A palletizing robot stands on a welded floor frame. This part is one long side of that frame. Measure x from its middle and heights from its underside.

- End members, 50 mm wide and 100 mm high, meet it in 45° corners; the frame's outside corners are at x = ±645.
- Two cross members of the same section butt against its inner face at x = ±160. Each can press down with 900 N in an emergency stop.
- An 8 mm deck plate is welded on top, at height 100.
- Levelling feet carry the frame at x = ±675, on plates welded under the corners.
- A guide for pallets may be welded to the outer face, centred at x = 620.
- Indoor floor, wet cleaning, hands and shoes nearby.
- 2,000 a year.

The rail is a beam between two feet with a load near each side of its middle, and it has to weld flush to members 100 mm high. Standard 50 × 100 × 3 mm tube in S235 does this with no work but sawing.

The bending moment is 900 N × 515 mm = 464 N m. The section modulus is about 21,300 mm³, so the stress is about 22 MPa. Depth and wall therefore serve stiffness and welding more than strength.

The tube is cut to 1,290 mm outside length with a 45° mitre at each end. The mitres close the frame's corners, so no open tube end needs a plug and water has no easy way in. The outer edges of the mitres are rounded to 0.2 mm, because hands meet them before welding. The long faces stay free of holes; everything that meets the rail is welded on.

The part in build123d (millimetres):

```python
"""Long rail. The origin is at the middle of its section, so its underside lies at z = -50; its outer face is at -y."""

from build123d import *

CABINET_L = 1290
MITRE_EDGE = 0.2
RAIL = (50, 100)
RAIL_WALL = 3


def rail_tube(length):
    """Along x."""
    w, h = RAIL
    with BuildPart() as tube:
        with BuildSketch(Plane.YZ):
            RectangleRounded(w, h, 2 * RAIL_WALL)
            RectangleRounded(w - 2 * RAIL_WALL, h - 2 * RAIL_WALL, RAIL_WALL, mode=Mode.SUBTRACT)
        extrude(amount=length / 2, both=True)
    return tube.part


length = CABINET_L

with BuildPart() as tube:
    add(rail_tube(length + 2))
    for way in (-1, 1):
        split(bisect_by=Plane((way * (length - RAIL[0]) / 2, 0, 0), z_dir=(way, 1, 0)), keep=Keep.BOTTOM)
    fillet([e for mitre in tube.faces() if mitre.inner_wires() for e in mitre.outer_wire().edges()], MITRE_EDGE)

result = tube.part
```
